This part takes the output of a 3 to 1 planetary stage and passes it to a robot's shoulder yoke. Measure everything from the end face of the planets, toward the yoke.

- Planets: four, running on hardened 4 m6 dowels, 12 mm long, on a 14.4 mm radius. They need 0.25 mm of end play against this part.
- Bearing: 35 x 44 x 5 mm, from 1.45 to 6.45 mm. Its inner ring is 37.9 mm across.
- Ring gear: its tooth tips leave a 37.8 mm bore up to the bearing.
- Yoke: it bears on this part at 8.95 mm. Half of the parts meet a flat face there, half the floor of a 35.2 mm recess, 2.1 mm deep. Eight M3 x 10 screws on a 27 mm circle come through 5 mm of yoke.
- Centre: a 9 mm washer and screw head turn here at three times the speed.

Torque is 7.3 N m continuous and 22.4 N m at stall. Quantity: 80 a year.

At stall each dowel carries 22.4 / 0.0144 / 4 = 389 N and each screw 22.4 / 0.0135 / 8 = 207 N. The screws get 5 mm of thread, so I choose 7075-T6, a strong aluminium, turned from bar.

The part is 8.7 mm long. A flange 37 mm across and 1.2 mm thick clears the ring's teeth and touches only the bearing's inner ring. The journal is 35.01 mm, a press of 0.01 mm that a thin bearing can take. It runs on past the bearing and centres the yoke where that has a recess.

The dowel holes are reamed to 3.99 mm and hold 6.75 mm of each dowel. The screw holes sit 22.5° to either side of them, which leaves 2 mm of metal between the two. The thinnest place is 1.1 mm, between a dowel hole and the journal. A 20 mm bore gives the washer and screw head free room.

The part in build123d (millimetres):

```python
"""Planet carrier. z = 0 is its face toward the planets, 0.25 mm from their end face; z points to the yoke."""

import math
from collections import namedtuple
from build123d import *

Z = Vector(0, 0, 1)
CUT = Mode.SUBTRACT


def site(x, y, z, out=Z, along=None):
    """Where a screw, bearing or servo sits: its own z points along out, its own x along along."""
    return Plane(origin=(x, y, z), x_dir=along, z_dir=out)


def polar(radius, angle):
    return radius * math.cos(math.radians(angle)), radius * math.sin(math.radians(angle))


Screw = namedtuple("Screw", "piece standard d length head_d head_h clear pilot")
YOKE_SCREW = Screw("Yoke screw", "ISO4762 M3x10", 3, 10, 5.5, 3, 3.4, 3.4)
Bearing = namedtuple("Bearing", "piece bore outer width")
CARRIER_BEARING = Bearing("Carrier bearing", 35, 44, 5)  # 6707
PIN_D = 4
Servo = namedtuple("Servo", "piece nose tail width height horn_d horn_face pcd", defaults=[None] * 3)
SHOULDER_SERVO = Servo("Shoulder servo", 17, 45, 34, 47)  # 85 kg cm, SM85 size; a sun gear takes the place of its horn
MODULE = 0.8
SUN_TEETH = 24
PLANET_TEETH = 12
PLANETS = 4
ORBIT_R = MODULE * (SUN_TEETH + PLANET_TEETH) / 2
PIN_ANGLES = [360 * k / PLANETS for k in range(PLANETS)]
GEAR_W = 5
GEAR_PLAY = 0.25
GEAR_CHAMFER = 0.3
THRUST_T = 0.3
CARRIER_FLANGE, CARRIER_FLANGE_T, CARRIER_NOSE, CARRIER_BORE = 37, 1.2, 2.5, 20
CARRIER_PCD, CARRIER_SCREWS, CARRIER_GRIP = 27, 8, 5
METAL_PRESS = 0.01  # on the diameter of the carrier's journal and pin holes, and of the ring's bearing seat
CARRIER_L = CARRIER_FLANGE_T + CARRIER_BEARING.width + CARRIER_NOSE
THRUST_Z = SHOULDER_SERVO.height / 2
RING_Z = THRUST_Z + THRUST_T
GEAR_Z = RING_Z + GEAR_PLAY
CARRIER_Z = GEAR_Z + GEAR_W + GEAR_PLAY
CARRIER_FACE = CARRIER_Z + CARRIER_L


def rod(d, zs, mode=Mode.ADD, on=(Plane.XY,)):
    """A cylinder between two z, on each site."""
    with Locations(*on), Locations((0, 0, sum(zs) / 2)):
        Cylinder(d / 2, abs(zs[1] - zs[0]), mode=mode)


def outline(points, radius=0):
    with BuildSketch(mode=Mode.PRIVATE) as sketch:
        with BuildLine():
            Polyline(*points, close=True)
        make_face()
        if radius:
            fillet(sketch.vertices(), radius)
    return sketch.face()


def turned(profile, mode=Mode.ADD, on=(Plane.XY,)):
    """A profile of (diameter, z), revolved about each site's axis."""
    points = [(0, profile[0][1]), *((d / 2, z) for d, z in profile), (0, profile[-1][1])]
    solid = Solid.revolve(Plane.XZ * outline(points), 360, Axis.Z)
    with Locations(*on):
        add(solid, mode=mode)


def within(parent, sites):
    """Sites measured from a parent plane, placed in the part's frame."""
    return [Plane(parent.location * s.location) for s in sites]


def carrier_sites(at, grip=CARRIER_GRIP):
    """The screws on a planet carrier's face, between its pins."""
    return within(at, [site(*polar(CARRIER_PCD / 2, 360 * (k + 0.5) / CARRIER_SCREWS), CARRIER_FACE + grip) for k in range(CARRIER_SCREWS)])


d, c = CARRIER_BEARING.bore + METAL_PRESS, GEAR_CHAMFER  # 6707 bearing
with BuildPart() as carrier:
    turned([(CARRIER_FLANGE, 0), (CARRIER_FLANGE, CARRIER_FLANGE_T), (d, CARRIER_FLANGE_T), (d, CARRIER_L - c), (d - 2 * c, CARRIER_L)])
    rod(CARRIER_BORE, (0, CARRIER_L), CUT)
    rod(PIN_D - METAL_PRESS, (0, CARRIER_L), CUT, [site(*polar(ORBIT_R, a), 0) for a in PIN_ANGLES])
    rod(YOKE_SCREW.d, (-CARRIER_L, 0), CUT, carrier_sites(Plane.XY.offset(-CARRIER_Z), 0))

result = carrier.part
```
